- Leads cold water from a plastic basin down into a steel tube on a brewer's tank.
- Datum: the point where the two pipe axes cross at 90°.
- Basin spigot, horizontal: 18.8 mm across at its mouth, which is 28 mm from the datum; 19.2 mm at the basin's wall, 43 mm away.
- Tank tube, vertical: 19.05 mm outside, top 13.3 mm below the datum; the tank's lid is 29.3 mm below.
- A strap passes 13.5 mm from the vertical axis, on the side away from the basin.
- Water under up to about 80 mm of head, up to 10 mL/s. The tank end can reach 96 °C.
- Drinking water.
- 4,000 a year.

Both pipes are rigid and belong to different assemblies, so the joint should be soft. Silicone takes 96 °C and drinking water, and lets the elbow be pushed on at both ends.

The bore is 18 mm throughout. It stretches about 1 mm over either pipe, and an ear clamp at each end secures it. At 80 mm of head nothing more is needed.

Each leg covers 13 mm of pipe: the horizontal one stops 2 mm short of the basin's wall, the vertical one 3 mm above the lid. The wall is 3 mm, which makes the outside 24 mm as moulded. Stretched over the tank tube it grows to about 24.8 mm and leaves 1.1 mm to the strap, just enough for the clamp's thin band.

It is moulded around a core with two straight legs and a round corner. With no grooves or steps inside, the soft part pulls off the core easily, and the bend stays as wide as the legs.

CAD program (CadQuery, mm):

```python
"""Inlet elbow."""

import cadquery as cq

T = 0.8
FLOOR_Z = 448
TANK_Y = 338
STAND_H = 15
LID_T = 2
LID_DISH = 8
GASKET_SET = 3.5
FLANGE_Z = FLOOR_Z + T + STAND_H
LID_Z = FLANGE_Z + T + GASKET_SET + LID_T - LID_DISH
INLET = (-17, -24)
BASIN_Y = (44, 272)
BASIN_Z = 481.5
DRAIN = (INLET[0], BASIN_Z + 9.9)
INLET_D = 24
INLET_BORE = 18
INLET_FOOT = 3


def knee(d, drop, reach):
    """Two round legs from the origin, down and toward -y, with a ball at the corner."""
    down = cq.Workplane("XY").circle(d / 2).extrude(-drop)
    along = cq.Workplane("XZ").circle(d / 2).extrude(reach)
    ball = (
        cq.Workplane("XY")
        .moveTo(-d / 2, 0)
        .threePointArc((0, d / 2), (d / 2, 0))
        .close()
        .revolve(90, (0, 0, 0), (1, 0, 0))
    )
    return down.union(along).union(ball)


legs = DRAIN[1] - LID_Z - INLET_FOOT, TANK_Y + INLET[1] - BASIN_Y[1] - 1
elbow = knee(INLET_D, *legs).cut(knee(INLET_BORE, *legs))

result = elbow
```
